In a surgical robot's arm this link joins two parallel pivots 280 mm apart. At the first it sits on a hub: four M4 and two 3 mm pins on a 41 mm circle, round a 29 mm passage. At the second it carries a post with a 46 mm foot and four M4 on 36 mm. Inside run a steel band over 50 mm pulleys, whose tensioners reach 29.5 mm from the centre line, and cables. The next member starts 44 mm from the link's outer face. Five kilograms hang on the far pivot, giving 14 N m of bending and 12 N m of twist. A push button with a 12 mm stem sits in one flank, 28 mm before the far pivot. The band must stay reachable. We need 80 a year.

Band and cables have to run inside and stay reachable, so the link is a tray with a separate lid. It is 43 mm deep, which leaves 1 mm to the next member.

The tensioners set the width. The ends have a 36 mm outer radius and 5 mm walls, so the inside lies at 31 mm and clears them by 1.5 mm. One flank bulges 15 mm about two thirds of the way along. With a 5 mm floor, 14 N m across the open side causes only about 3 MPa at the rim, and the twist about 10 MPa even without the lid; stiffness and room decide here, not strength.

Pins carry the torque at the hub, and the M4 screws only clamp. At the far end a recess 1 mm deep centres the post's foot. A 3 mm rebate takes the lid, on three threaded bosses.

Milling from 6061-T6 plate suits 80 a year: everything opens upward except the button's 12.1 mm hole. Outer edges are rounded for the drape.

CAD program (build123d, mm):

```python
"""Upper link."""

import math
from build123d import *

SLIP = 0.03
PITCH = {2: 0.4, 2.5: 0.45, 3: 0.5, 4: 0.7, 5: 0.8, 6: 1, 8: 1.25, 10: 1.5, 12: 1.75}
CLEAR = {2: 2.4, 2.5: 2.9, 3: 3.4, 4: 4.5, 5: 5.5, 6: 6.6, 8: 9, 10: 11, 12: 13.5}
UPPER_LINK = 280
LINK_T = 43
LINK_FLOOR = 5
LID_T = 3
LEDGE_Z = LINK_T - LID_T
UPPER_LINK_ENDS = [(0, 0, 36), (180, -15, 36), (UPPER_LINK, 0, 36)]
UPPER_LID_SCREWS = [(52, 13), (140, -14), (228, 13)]
CLUTCH_X = UPPER_LINK - 28
POST_PCD = 36
PULLEY_PCD = 41
DOWEL_D = 3


def polar(radius, angle):
    return radius * math.cos(math.radians(angle)), radius * math.sin(math.radians(angle))


def circle_of(pcd, count, start=0, at=(0, 0)):
    return shifted([polar(pcd / 2, start + k * 360 / count) for k in range(count)], at)


def shifted(points, by):
    return [(x + by[0], y + by[1]) for x, y in points]


def disc(d, at=(0, 0)):
    with BuildSketch() as sketch:
        with Locations(at):
            Circle(d / 2)
    return sketch.sketch


def hull(circles, inset=0):
    """The outline that a string takes round circles (x, y, radius)."""
    normals = []
    for (x0, y0, r0), (x1, y1, r1) in zip(circles, circles[1:] + circles[:1]):
        normals.append(math.degrees(math.atan2(y1 - y0, x1 - x0) - math.acos((r0 - r1) / math.hypot(x1 - x0, y1 - y0))))
    return joined([[Vector(x, y) + Vector(polar(r - inset, a + (b - a) % 360 * share)) for share in (0, 0.5, 1)] for (x, y, r), a, b in zip(circles, normals[-1:] + normals, normals)])


def joined(arcs):
    with BuildSketch() as sketch:
        with BuildLine():
            for (start, middle, end), following in zip(arcs, arcs[1:] + arcs[:1]):
                if (end - start).length > 1e-6:
                    ThreePointArc(start, middle, end)
                if (following[0] - end).length > 1e-6:
                    Line(end, following[0])
        make_face()
    return sketch.sketch


def slab(sketch, z0, z1, plane=Plane.XY, mode=Mode.ADD):
    extrude(plane.offset(z0) * sketch, amount=z1 - z0, dir=plane.z_dir, mode=mode)


def pocket(sketch, z0, z1, plane=Plane.XY):
    slab(sketch, z0, z1, plane, Mode.SUBTRACT)


def drilled(points, d, z0, z1, plane=Plane.XY):
    """Holes from z0 to z1 along the plane's normal."""
    pocket(Sketch([disc(d, p).face() for p in points]), min(z0, z1), max(z0, z1), plane)


def tapped(points, m, z0, z1, plane=Plane.XY):
    """Blind threads from the face at z0 to z1, drilled three pitches deeper."""
    drilled(points, m, z0, z1, plane)
    drilled(points, round(m - PITCH[m], 1), z1, z1 + math.copysign(3 * PITCH[m], z1 - z0), plane)


def rim_at(part, z):
    """The outer edges of the level faces at z."""
    return [e for f in part.faces().filter_by(Plane.XY) if abs(f.center().Z - z) < 1e-4 for e in f.outer_wire().edges()]


def radial(angle):
    """The plane whose normal points outward at that angle; its y is the piece's z."""
    return Plane((0, 0, 0), x_dir=polar(1, angle + 90), z_dir=polar(1, angle))


def link_tray(ends):
    """A link's body with the rebate for its lid; x runs from joint to joint."""
    with BuildPart() as tray:
        slab(hull(ends), 0, LINK_T)
        fillet(rim_at(tray, 0), 6)
        fillet(rim_at(tray, LINK_T), 2)
        pocket(hull(ends, 3), LEDGE_Z, LINK_T)
    return tray.part


def post_seat(x):
    drilled([(x, 0)], 46, LINK_FLOOR, LINK_FLOOR - 1)
    drilled(circle_of(POST_PCD, 4, 45, (x, 0)), CLEAR[4], 0, LINK_FLOOR)


with BuildPart() as link:
    add(link_tray(UPPER_LINK_ENDS))
    pocket(hull(UPPER_LINK_ENDS, 5), LINK_FLOOR, LEDGE_Z)
    for at in UPPER_LID_SCREWS:
        slab(disc(11, at), LINK_FLOOR, LEDGE_Z)
    tapped(UPPER_LID_SCREWS, 3, LEDGE_Z, LEDGE_Z - 9)
    drilled([(0, 0)], 29, 0, LINK_FLOOR)
    drilled(circle_of(PULLEY_PCD, 4, 45), CLEAR[4], 0, LINK_FLOOR)
    drilled(circle_of(PULLEY_PCD, 2), DOWEL_D + SLIP, 0, LINK_FLOOR)
    post_seat(UPPER_LINK)
    drilled([(-CLUTCH_X, LINK_T / 2)], 12.1, 25, 40, radial(90))

result = link.part
```
